Design the slider that locks a drone's battery. A gloved finger pulls it outward, and a spring returns it. x runs outward from the aircraft's centre, z up from the deck.

- Battery: its ledge is at z = 7.0, from x = 61.8 to 66.3, in a notch 18.9 mm wide, whose back wall rises to z = 15. Lower down, its rim reaches x = 66.5 and must pass when the latch is open. The pack may stand 0.8 mm high as the latch closes; a hand presses it home.
- Housing: a channel 12.9 mm wide with its roof at z = 4.6, closed at x = 84.4. A slot 8.6 mm wide goes through the roof as far as x = 82.3. The housing's top is at z = 6.8.
- Deck: a stop at x = 67.8 to 69.6, 4 mm wide and 2.5 high.
- Spring: 4 mm across, centred at z = 2.3, from x = 70.8 to 84.4; 3 to 6.5 N.

The battery lifts each latch with up to 25 N. It works in rain and grit, and we make 600 a year.

To get past the battery's rim at 66.5 mm, the nose has to retreat from x = 62.3 to 67.1, so the travel is 4.8 mm. Rails 12.6 mm wide end at x = 79.6, which gives just that travel before the channel's end.

The nose is 18 mm wide and laps the ledge by 4 mm. The first 2.2 mm of its underside is a ramp 0.8 mm high, which lets the nose start over a high pack; the flat behind it holds. The spring can't draw the pack down by itself: against 25 N that takes 25 × 0.8 / 2.2 = 9 N even without friction, and it has 6.5 N at most. The hand on the pack does that, and the spring then shuts the latch.

Between the rails a web 1.2 mm thick does two jobs: the deck's stop meets its inner face and the spring pushes on its outer one. Above it, a stem 8 × 7.4 mm passes the slot. With 25 N acting 8 mm from the stem's middle, bending there is about 3 MPa.

The handle rises to a ridge 15 mm above the deck, behind which the finger pulls. The battery's wall stands just as high, and a gloved fingertip is some 15 mm thick: a ridge above the rails' inner end, 6 mm from that wall, would shut it out. So the ridge's inner face lies at x = 78, which opens 16 mm, and rises 5 mm above the nose in front of it. The nose is 3 mm thick there. Even if only the stem's 8 mm of its width carried, 25 N acting 4.2 mm from the stem would bend it with 25 × 4.2 / (8 × 3² / 6) = 9 MPa. Rails, stem and overhanging handle in one piece suit powder printing in PA12, and tumbling smooths the slide.

CAD program (CadQuery, mm):

```python
"""Battery latch. The deck lies at DECK_Z, so heights here are the brief's plus 306.

The battery's ledge pushes the nose up, and the rails against the channel's roof; the latch's play lies underneath.
"""

import cadquery as cq

DECK_Z = 306
NOTCH_U, NOTCH_Z, NOTCH_W = 62, 313, 19
SLIDER_TRAVEL = 4.8
SLIDER_FOOT = 69.6
SPRING_U = 70.8
SPRING_L = 13.6
RAIL_U0, RAIL_HALF, STEM_U = 67.4, 6.3, 77  # the latch runs on two rails, one each side of its spring
RAIL_U1 = SPRING_U + SPRING_L - SLIDER_TRAVEL
NOSE_RAMP = (2.2, 0.8)  # length and height, under the latch's nose; it lets the nose start over a battery that stands high
RIDGE_U, NOSE_T = 78, 3  # the ridge's inner face, 16 from the battery's wall to let a gloved fingertip in, and the nose's thickness in front of it


def block(x0, x1, y0, y1, z0, z1):
    return cq.Workplane("XY", origin=(x0, y0, z0)).box(x1 - x0, y1 - y0, z1 - z0, centered=False)


def side_prism(points, half_width):
    """An outline in (x, z), extruded by half_width to both sides."""
    return cq.Workplane("XZ").polyline(points).close().extrude(half_width, both=True)


half, tip, foot, roof = NOTCH_W / 2 - 0.5, NOTCH_U + 0.3, DECK_Z + 0.25, NOTCH_Z - 2.4

latch = side_prism(
    [(tip, NOTCH_Z), (84, NOTCH_Z), (82, 321), (RIDGE_U, 321), (RIDGE_U, NOTCH_Z + NOSE_T), (tip, NOTCH_Z + NOSE_T)],
    half,
)
latch = latch.edges("not <Z").fillet(1)
latch = latch.cut(
    side_prism([(tip, NOTCH_Z), (tip + NOSE_RAMP[0], NOTCH_Z), (tip, NOTCH_Z + NOSE_RAMP[1])], half)
)
latch = latch.union(block(SLIDER_FOOT, STEM_U, -4, 4, foot, NOTCH_Z + 1))
latch = latch.union(block(RAIL_U0, RAIL_U1, -RAIL_HALF, RAIL_HALF, foot, roof))
for u0, u1 in ((RAIL_U0, SLIDER_FOOT), (SPRING_U, RAIL_U1)):  # rooms for the deck's stop and for the spring
    latch = latch.cut(block(u0, u1, -2.3, 2.3, DECK_Z, roof))

result = latch
```
